We need 1,600 small guide bushes a year for a floating aluminium deck that slides 3 mm up and down on fixed stainless posts. Each sits in a 5.5 mm hole, 2 mm long, below a 6.6 mm counterbore. Taking the counterbore's floor as zero, the underside of the post's 6 mm head must come to rest 0.5 mm above it, on the bush, with 1.4 N.

The post's shoulder is 3.97 mm across. The deck may wander 0.25 mm sideways in total, yet must tilt 2.5° without jamming, which also shifts the post spacing by 0.06 mm. A knock can put 75 N sideways on one bush. The fitter pushes the post in from above by hand, up to 0.5 mm off centre. It runs wet at times, with ethanol and no grease, and a worn one has to be replaceable, by a tool that reaches it from below.

Acetal slides on stainless steel without grease and tolerates water and ethanol. Turned from rod, the bush gets its bore, seat and flange in one chucking, so they run true.

The outside is 5.56 mm, a 0.06 mm press in the hole, with a 0.15 x 0.3 mm lead at the lower end. The bore is reamed to 4.23 mm and closes to about 4.17 mm when pressed in, which leaves 0.2 mm of play. Only 1.75 mm of it is straight. At 2.5° that length takes 0.08 mm, and the post spacing another 0.06, so 0.14 mm is used and 0.06 mm is left. Under 75 N the pressure is 75 / (3.97 x 1.75) = 11 MPa.

A 6.4 x 0.5 mm flange stops against the post's head, which also keeps the bush in; a pin from below pushes it out. The mouth opens at 60° to 5.1 mm and catches a post that starts off centre.

CAD program (build123d, mm):

```python
"""Bush. Flanged bush, hanging from the underside of its flange. The post's head keeps it in, and a pin pushes it out"""

from build123d import *

DECK_H = 7.5
STROKE = 3  # until the deck lands on four pads
HEAD_H = 1.5
HEAD_SINK = 0.5
SEAT_D, BUSH_PRESS = 5.5, 0.06
BUSH_BORE = 4.23  # as reamed: it closes by the press, to 0.2 of play
BUSH_MOUTH_D, BUSH_MOUTH_ANGLE = 5.1, 60  # catches the post's shoulder when it starts off centre
BUSH_LEAD_L, BUSH_LEAD_W = 0.3, 0.15
FLANGE_D, FLANGE_H = 6.4, 0.5  # the upper stop
COUNTERBORE_DEPTH = STROKE + HEAD_SINK + HEAD_H + FLANGE_H
SEAT_L = DECK_H - COUNTERBORE_DEPTH
BUSH_D = SEAT_D + BUSH_PRESS

with BuildPart() as bush:
    with BuildSketch():
        Circle(BUSH_D / 2)
    extrude(amount=-SEAT_L)
    chamfer(bush.edges().group_by(Axis.Z)[0], BUSH_LEAD_W, BUSH_LEAD_L, reference=bush.faces().sort_by(Axis.Z)[0])
    with BuildSketch():
        Circle(FLANGE_D / 2)
    extrude(amount=FLANGE_H)
    with Locations((0, 0, FLANGE_H)):
        CounterSinkHole(BUSH_BORE / 2, BUSH_MOUTH_D / 2, counter_sink_angle=BUSH_MOUTH_ANGLE)

result = bush.part
```
